**Hollow link between a robot's roll spindle and its wrist**
- Datum: roll axis, y = 0 at the spindle's face, y forward.
- Spindle: 96 face, 56 spigot 5 long, eight M6 threads on a 76 circle, first at 22.5°.
- Wrist end at y = 364: a flange with a 92 spigot, 5 long, and M6 screws at (±24, ±48), x across and z up. The wrist's covers begin there, 120 high and 154 wide.
- Two drive shafts, 20 over all, run along the axis.
- A tube bracket sits at x = 76.5, y = 135, with M6 screws at z = ±12.
- A coil of pressure tube surrounds the link from y = 20 to 100; stay within 160 diameter there.
- Loads: 540 N m in bending at the spindle, 140 N m in torsion. Weight costs payload.
- Spray and garnet.
- Needed: 40 a year, without hard tooling.

A light closed tube that changes from round to wide suits a sand casting in A356: a pattern is affordable at 40 a year, and one core makes the inside.

The skin is a 126 circle at the spindle, narrows to about 112 in the middle and widens to meet the wrist's covers. Walls are about 7. The waist has a section modulus near 57,000 mm³, so even the full 540 N m gives under 10 MPa; casting, not strength, sets the wall.

The core is held through both ends, and the same openings are then bored to 56 and 92. The rear floor is 17 thick. Its eight M6 go in from inside, and their heads, 86 across the circle, pass the 92 opening. On the rough cast floor the heads would bed in and lose preload, so each seat has a spot-face 12 across, which leaves the floor 16 thick there. A back spot-facer cuts it from the rear, through the screw's own hole. Bending adds 540/(8 · 0.038/2) = 3.6 kN to the hardest loaded screw.

The front has M6 threads 13 deep. A cast pad rises from the side to 76.5 for the bracket, so that only its face needs milling.

The model, in build123d:

```python
"""Forearm."""

import functools
import math
from bisect import bisect
from itertools import accumulate
from build123d import *

def ring(d, count, start=0):
    """Spots evenly spaced on a bolt circle."""
    return [(d / 2 * math.cos(a), d / 2 * math.sin(a)) for a in (math.radians(start + 360 * k / count) for k in range(count))]


def corners(x, y):
    return [(x, y), (-x, y), (-x, -y), (x, -y)]


X, Y, Z = Vector(1, 0, 0), Vector(0, 1, 0), Vector(0, 0, 1)
DOWN = (Align.CENTER, Align.CENTER, Align.MAX)
PITCH = {2: 0.4, 2.5: 0.45, 3: 0.5, 4: 0.7, 5: 0.8, 6: 1, 8: 1.25, 10: 1.5, 12: 1.75, 14: 2, 16: 2, 20: 2.5, 24: 3, 27: 3}
CLEAR = {2: 2.4, 2.5: 2.9, 3: 3.4, 4: 4.5, 5: 5.5, 6: 6.6, 8: 9, 10: 11, 12: 13.5, 16: 17.5, 20: 22, 24: 26}
LEAD = 0.5  # lead-in chamfer
STOCK = 3  # on a casting's machined faces
ZERO_MARK = 3
FOREARM = 780
SPINDLE_FRONT = 200
SPINDLE_SCREWS = ring(76, 8, 22.5)
FORK_REAR = -208
CARRIER = 8
FOREARM_LENGTH = FOREARM + FORK_REAR - CARRIER - SPINDLE_FRONT
FOREARM_ROWS = [(-12, -63, 63, -63, 63, 2, 0), (60, -62, 62, -62, 62, 2, 0), (170, -56, 56, -57, 57, 2.1, 0), (280, -57, 57, -63, 63, 2.6, 0), (FOREARM_LENGTH + 12, -60, 60, -79, 79, 3.3, 0)]
FOREARM_ROOM = (FOREARM_LENGTH - 14, -59, 59, -70, 70, 3, 0)  # the last row of its core
FORK_SCREWS = corners(24, 48)


def facing(point, way=Z, across=None):
    """The plane at a point that looks one way."""
    way = Vector(way)
    return Plane(point, across or (Y if abs(way.X) > 0.9 else X), way)


def turned(*outline, on=Plane.XY, mode=Mode.ADD):
    """Revolves an outline of (diameter, z) about the plane's normal; a third number chamfers that corner."""
    points = []
    for before, here, after in zip(outline[-1:] + outline, outline, outline[1:] + outline[:1]):
        b, h, a = (Vector(p[0] / 2, p[1]) for p in (before, here, after))
        points += [h + (b - h).normalized() * here[2], h + (a - h).normalized() * here[2]] if len(here) > 2 else [h]
    with BuildSketch(Plane(on.origin, on.x_dir, -on.y_dir)) as half:
        Polygon(*points, align=None)
    revolve(half.sketch, Axis(on.origin, on.z_dir), mode=mode)


def sleeve(bore, d, z0, z1, on=Plane.XY, mode=Mode.ADD):
    turned((bore, z0), (d, z0), (d, z1), (bore, z1), on=on, mode=mode)


def slab(face, width, height, thick, radius=0, mode=Mode.ADD):
    """A rectangle, centred on the plane, extruded along its normal."""
    with BuildSketch(face) as outline:
        RectangleRounded(width, height, radius) if radius else Rectangle(width, height)
    extrude(outline.sketch, thick, face.z_dir, mode=mode)


def holes(face, spots, d, depth):
    if spots:
        with Locations([face.location * Pos(*spot) for spot in spots]):
            Cylinder(d / 2, depth, align=DOWN, mode=Mode.SUBTRACT)


def drilled(face, spots, d, depth, point=140):
    """Blind holes that end in the drill's point."""
    holes(face, spots, d, depth)
    with Locations([face.location * Pos(*spot, -depth) for spot in spots]):
        Cone(0, d / 2, d / 2 / math.tan(math.radians(point / 2)), align=DOWN, mode=Mode.SUBTRACT)


def tapped(face, spots, size, depth, pitch=None):
    """Blind tapped holes, drilled two and a half pitches deeper than the thread."""
    pitch = pitch or PITCH[size]
    drilled(face, spots, size - pitch, depth + 2.5 * pitch)
    holes(face, spots, size, depth)


def zero_mark(point, way):
    drilled(facing(point, way).offset(ZERO_MARK), [(0, 0)], ZERO_MARK, 2 * ZERO_MARK)


def machined(seats):
    """Cuts seats: (middle of the floor, the way it opens, diameter or (width, height), and for a fit the height of its mouth)."""
    for floor, way, size, *mouth in seats.values():
        face = facing(floor, way)
        if isinstance(size, tuple):
            slab(face, *size, 300, 11, Mode.SUBTRACT)
        elif mouth:
            turned((0, 0), (size, 0), (size, mouth[0] - LEAD), (size + 2 * LEAD + 0.2, mouth[0] + 0.1), (0, mouth[0] + 0.1), on=face, mode=Mode.SUBTRACT)
        else:
            sleeve(0, size, 0, 300, face, Mode.SUBTRACT)


def section(x, y0, y1, z0, z1, n, mid, slope):
    """The outline across X at x: y0 to y1 wide at height mid, z0 to z1 high. n: 2 an ellipse, 6 nearly square. Both halves lean in from mid by slope, the draft."""
    y, half, edges = (y0 + y1) / 2, (y1 - y0) / 2, []
    for high in (z1 - mid, z0 - mid):
        lean = min(slope * abs(high), 0.6 * half)
        turns = [k * math.pi / 400 for k in range(401)]
        rise = [abs(math.sin(t)) ** (2 / n) if 0 < k < 400 else 0 for k, t in enumerate(turns)]
        fine = [Vector(x, y + (half - lean * r) * math.copysign(abs(math.cos(t)) ** (2 / n), math.cos(t)), mid + high * r) for t, r in zip(turns, rise)]
        run = [0, *accumulate((b - a).length for a, b in zip(fine, fine[1:]))]
        spots = [(bisect(run, s := run[-1] * k / 12) - 1, s) for k in range(1, 12)]
        points = [fine[0], *(fine[i] + (fine[i + 1] - fine[i]) * ((s - run[i]) / (run[i + 1] - run[i])) for i, s in spots), fine[-1]]
        ways = [Vector(0, -lean, way * high).normalized() * (run[-1] / 12) for way in (1, -1)]
        edges.append(Edge.make_spline(points, ways, parameters=list(range(13)), scale=False))
    return Wire(edges)


def rounded(s, depth, how):
    """Rows that close the end s over depth: a "dome", a barrel about "z", a "disc" (the section turned about z), or "flat" with an edge of that radius."""
    x, y0, y1, z0, z1, n, mid = s
    y, out = (y0 + y1) / 2, []
    for f in (0.12, 0.2, 0.3, 0.4, 0.5, 0.6, 0.7, 0.8, 0.87, 0.93, 0.97, 0.99, 1):
        fy, fz = {"dome": (f, f), "z": (f, 1 - (1 - f) ** 4 * 1.3), "disc": (f, (1 - (1 - f * f) ** (n / 2)) ** (1 / n)), "flat": (1, 1)}[how]
        edge = abs(depth) * (1 - f) * (how == "flat")
        out.append((x + depth * (1 - math.sqrt(1 - f * f)), y + (y0 - y) * fy + edge, y + (y1 - y) * fy - edge, mid + (z0 - mid) * fz + edge, mid + (z1 - mid) * fz - edge, n, mid))
    return out


def even(rows):
    """Rows at even steps, on curves that pass through the given ones and never overshoot them."""
    steps = [math.hypot(b[0] - a[0], max(abs(v - u) for u, v in zip(a[1:5], b[1:5]))) for a, b in zip(rows, rows[1:])]
    rates = [[(v - u) / h for u, v in zip(a, b)] for a, b, h in zip(rows, rows[1:], steps)]
    slopes = [rates[0], *([2 * p * q / (p + q) if p * q > 0 else 0 for p, q in zip(a, b)] for a, b in zip(rates, rates[1:])), rates[-1]]
    out, count = [], min(max(round(sum(steps) / 15), 14), 40)
    for i in range(count):
        s, k = i * sum(steps) / (count - 1), 0
        while k < len(steps) - 1 and s > steps[k]:
            s, k = s - steps[k], k + 1
        t, h = s / steps[k], steps[k]
        out.append([(1 + 2 * t) * (1 - t) ** 2 * a + t * (1 - t) ** 2 * h * p + t * t * (3 - 2 * t) * b + t * t * (t - 1) * h * q for a, b, p, q in zip(rows[k], rows[k + 1], slopes[k], slopes[k + 1])])
    return out


def body(rows, on, wall=0, start=None, end=None, draft=2):
    """A smooth solid along the plane's X through rows (x, y0, y1, z0, z1, n, mid). start, end: (depth, how) closes that end. With wall: the room inside, which runs past an open end."""
    if wall:
        slope = lambda k, i: (rows[min(k + 1, len(rows) - 1)][i] - rows[max(k - 1, 0)][i]) / (rows[min(k + 1, len(rows) - 1)][0] - rows[max(k - 1, 0)][0])
        rows = [(r[0], *(r[i] + wall * math.hypot(1, slope(k, i)) * (1 if i % 2 else -1) for i in range(1, 5)), *r[5:]) for k, r in enumerate(rows)]
    for way, how in ((1, start), (-1, end)):
        first, rest = (rows[0], rows[1:]) if way > 0 else (rows[-1], rows[-2::-1])
        first = (first[0] + way * (wall if how else -bool(wall)), *first[1:])
        rows = ((rounded(first, way * max(how[0] - wall, 1), how[1]) if how else [first]) + rest)[::way]
    rows = even(rows)
    near = [(rows[max(k - 1, 0)], rows[min(k + 1, len(rows) - 1)]) for k in range(len(rows))]
    steep = [min(math.hypot(1, max(abs(b[1] - a[1]), abs(b[2] - a[2])) / (b[0] - a[0])), 4) for a, b in near]
    return Solid.make_loft([on * section(*r, math.tan(math.radians(draft)) * s) for r, s in zip(rows, steep)])


def roofed(low, high, way, reach=300):
    """What lies between two levels along a way square to X, where both faces fall away from the parting x = 0 with draft."""
    fall = reach * math.tan(math.radians(1.5))
    outline = [(-reach, low + fall), (0, low), (reach, low + fall), (reach, high - fall), (0, high), (-reach, high - fall)]
    along = X.cross(way) * 2 * reach
    return Solid.extrude(Face(Wire.make_polygon([X * x + way * h - along for x, h in outline])), along * 2)


FOREARM_PAD, PAD_SCREWS = (76.5, 135, 0), [(0, 12), (0, -12)]
FOREARM_SEATS = {"rear face": ((0, 0, 0), (0, -1, 0), 146), "spindle pilot": ((0, 22, 0), (0, -1, 0), 56, 22), "front face": ((0, FOREARM_LENGTH, 0), (0, 1, 0), (180, 146)),
                 "carrier pilot": ((0, FOREARM_LENGTH - 30, 0), (0, 1, 0), 92, 30), "bracket pad": (FOREARM_PAD, (1, 0, 0), 66)}


@functools.cache
def forearm_casting():
    along, roll = Plane((0, 0, 0), Y, X), facing((0, 0, 0), Y)
    with BuildPart() as skin:
        add(body(FOREARM_ROWS, along))
        add(roofed(-4, FOREARM_LENGTH + 4, Y), mode=Mode.INTERSECT)
        with BuildSketch(facing((50, *FOREARM_PAD[1:]), X)) as pad:
            SlotOverall(52, 28, rotation=90)
        extrude(pad.sketch, FOREARM_PAD[0] + STOCK - 50, taper=5)
    with BuildPart() as core:
        add(body([(10, *FOREARM_ROWS[0][1:]), *FOREARM_ROWS[1:4], FOREARM_ROOM], along, 7, start=(12, "flat"), end=(16, "flat")))
        turned((0, -40), (48, -40), (48, 60), (86, 60), (86, FOREARM_LENGTH + 40), (0, FOREARM_LENGTH + 40), on=roll)
        add(roofed(-38, FOREARM_LENGTH + 38, Y), mode=Mode.INTERSECT)
    return skin.part, [core.part]


skin, cores = forearm_casting()
with BuildPart() as forearm:
    add(skin)
    add(cores, mode=Mode.SUBTRACT)
    machined(FOREARM_SEATS)
    holes(facing((0, 24, 0), Y), SPINDLE_SCREWS, CLEAR[6], 24)
    holes(facing((0, 24, 0), Y), SPINDLE_SCREWS, 12, 8)  # a spot-face under each head, which leaves the cast floor 16 thick
    tapped(facing((0, FOREARM_LENGTH, 0), Y), FORK_SCREWS, 6, 13)
    tapped(facing(FOREARM_PAD, X), PAD_SCREWS, 6, 12)
    zero_mark((0, 8, FOREARM_ROWS[0][2]), Z)

result = forearm.part
```
